Upright between base plate and deck of a transport robot, one on each side, 120 a year. It carries half of 200 kg: 981 N down at x 223.

Datum: floor centre, x outward, y lengthwise.
- Base plate: top at z 37.3; M8 threads at x 215, y 0 and ±80; 6 mm dowel at (215, 40).
- Deck plate: 9.53 thick, underside z 384.4, slots 30.4 x 6.75 at x 185.2, y ±215. Its loads reach out to y ±201 and ±286.
- Cross plates meet the inside at x 182: 4.76 thick, from y ±98, with lugs 30 high at z 90 and 180.
- Wheel guards fill |y| over 112.7, and lift out upward: keep that free below z 290.

M4 units, (y, z): (0 and ±62, 83 and 147); (±78, 322 and 362); (±67, 184 and 244); (±190, 368); (±32, 366). Cables up to 35 thick in bundle cross at (0, 214) and (±74, 284).

The upright must be narrow between the wheel guards and long under the deck. Cut from one plate it can be both: 6.35 mm mild steel, laser-cut, with one bend for the foot, then welded to its neighbours and coated.

Up to z 294 it is 224 mm long, 0.7 mm clear of each guard. Above that, wings spread to 490 mm and carry the deck beyond the load points at y ±201. R30 eases the corner where they start.

The foot turns outward to x 228, so its three M8 screws are reached from the side. Tabs at the top and slots for the cross plates' lugs locate everything for welding.

The weakest section is at the two upper 40 mm cable holes, with 144 mm of steel left. The load stands 38 mm outside the plate's middle: 981 x 38 / 968 = 39 MPa, even if the deck gave no support. M4 threads are tapped straight into the plate.

The model, in CadQuery:

```python
"""Side frame. The left one as it stands; the right one is the same piece turned round."""

import cadquery as cq

HEIGHT = 402
PANEL_T = 3.04
PORTHOLE_Z = 214
FRAME_STANDOFF_L = 5
FRAME_BACK = PANEL_T + FRAME_STANDOFF_L  # from the robot's top, at HEIGHT, down to the deck plate's top
WHEEL_D = 156.5
AXLE_Z = WHEEL_D / 2
HOUSING_H = 66
DOWEL_D = 6
RISER_T = 7.94
BASE_TOP = AXLE_Z - HOUSING_H / 2 - RISER_T
DECK_T = 9.53
DECK_Z = HEIGHT - FRAME_BACK - DECK_T
SIDE_X, SIDE_T, SIDE_R, SIDE_L, SIDE_FOOT = 182, 6.35, 8, 224, 46
SIDE_FACE = SIDE_X + SIDE_T
WING_L, WING_ROOT_Z, WING_TIP_H = 490, 315, 20
FOOT_SCREWS, FOOT_DOWEL = [(215, y) for y in (-80, 0, 80)], (215, 40)
TENON_L, TENON_PLAY, DECK_TENON_YS, BULKHEAD_TENON_ZS = 30, 0.4, (-215, 215), (90, 180)  # tabs and slots hold the plates for welding
SIDE_CABLE_HOLES, CABLE_HOLE_D = [(0, PORTHOLE_Z), (-74, 284), (74, 284)], 40
CLIP_Y, CLIP_SCREW_Z = 190, 368
HATCH_PLUG_Z = 366  # the top hatch's lead is unplugged here, inside the right side frame
SWITCHGEAR_YS, SWITCHGEAR_Z, SWITCHGEAR_PITCH = (62, 0, -62), 115, 64
CONVERTER_Z = 342
CONVERTER_SCREWS = [(y, z) for y in (-78, 78) for z in (-20, 20)]
HORN_FEET = [(x, y) for x in (-67, 67) for y in (-30, 30)]
BULKHEAD_Y = 98
BULKHEAD_T = 4.76
CLEAR = {3: 3.4, 4: 4.5, 5: 5.5, 6: 6.6, 8: 9}  # ISO 273, medium


def moved(points, by):
    return [(x + by[0], y + by[1]) for x, y in points]


SWITCHGEAR_SCREWS = [(0, -SWITCHGEAR_PITCH / 2), (0, SWITCHGEAR_PITCH / 2)]
SIDE_TAPS = [
    *[screw for y in SWITCHGEAR_YS for screw in moved(SWITCHGEAR_SCREWS, (y, SWITCHGEAR_Z))],
    *moved(CONVERTER_SCREWS, (0, CONVERTER_Z)),
    *moved(HORN_FEET, (0, PORTHOLE_Z)),
    *[(y, CLIP_SCREW_Z) for y in (-CLIP_Y, CLIP_Y)],
    *[(y, HATCH_PLUG_Z) for _, y in SWITCHGEAR_SCREWS],
]


def drilled(plane, points, d, depth):
    """Plain holes from a plane down, as a tool body."""
    return cq.Workplane(plane).pushPoints(points).circle(d / 2).extrude(-depth)


def folded(length):
    """The bent sheet: an upright panel with a foot."""
    foot_top = BASE_TOP + SIDE_T
    return (
        cq.Workplane("XZ")
        .polyline([
            (SIDE_X, BASE_TOP),
            (SIDE_X + SIDE_FOOT, BASE_TOP),
            (SIDE_X + SIDE_FOOT, foot_top),
            (SIDE_FACE, foot_top),
            (SIDE_FACE, WING_ROOT_Z),
            (SIDE_X, WING_ROOT_Z),
        ])
        .close()
        .extrude(length / 2, both=True)
        .edges("|Y and <X and <Z")
        .fillet(SIDE_R + SIDE_T)
        .edges("|Y")
        .edges(cq.selectors.NearestToPointSelector((SIDE_FACE, 0, foot_top)))
        .fillet(SIDE_R)
    )


face = cq.Plane(origin=(SIDE_FACE, 0, 0), xDir=(0, 1, 0), normal=(1, 0, 0))
foot = cq.Plane(origin=(0, 0, BASE_TOP + SIDE_T), xDir=(1, 0, 0), normal=(0, 0, 1))

half = [(SIDE_L / 2, WING_ROOT_Z), (WING_L / 2, DECK_Z - WING_TIP_H), (WING_L / 2, DECK_Z)]
wings = cq.Workplane(face).polyline(half + [(-y, z) for y, z in half[::-1]]).close().extrude(-SIDE_T)
deck_tenons = (
    cq.Workplane(face)
    .pushPoints([(y, DECK_Z) for y in DECK_TENON_YS])
    .rect(TENON_L, 2 * (DECK_T - 1))
    .extrude(-SIDE_T)
)
bulkhead_slots = (
    cq.Workplane(face)
    .pushPoints([(s * (BULKHEAD_Y + BULKHEAD_T / 2), z) for s in (-1, 1) for z in BULKHEAD_TENON_ZS])
    .rect(BULKHEAD_T + TENON_PLAY, TENON_L + TENON_PLAY)
    .extrude(-SIDE_T)
)

frame = folded(SIDE_L).union(wings).union(deck_tenons).cut(bulkhead_slots)
frame = frame.edges("|X").filter(lambda e: abs(e.Center().z - WING_ROOT_Z) < 0.01).fillet(30)
frame = frame.edges("|Z and >X").fillet(8)
frame = (
    frame
    .cut(drilled(face, SIDE_CABLE_HOLES, CABLE_HOLE_D, SIDE_T))
    .cut(drilled(face, SIDE_TAPS, 4, SIDE_T))
    .cut(drilled(foot, FOOT_SCREWS, CLEAR[8], SIDE_T))
    .cut(drilled(foot, [FOOT_DOWEL], DOWEL_D, SIDE_T))
)

result = frame
```
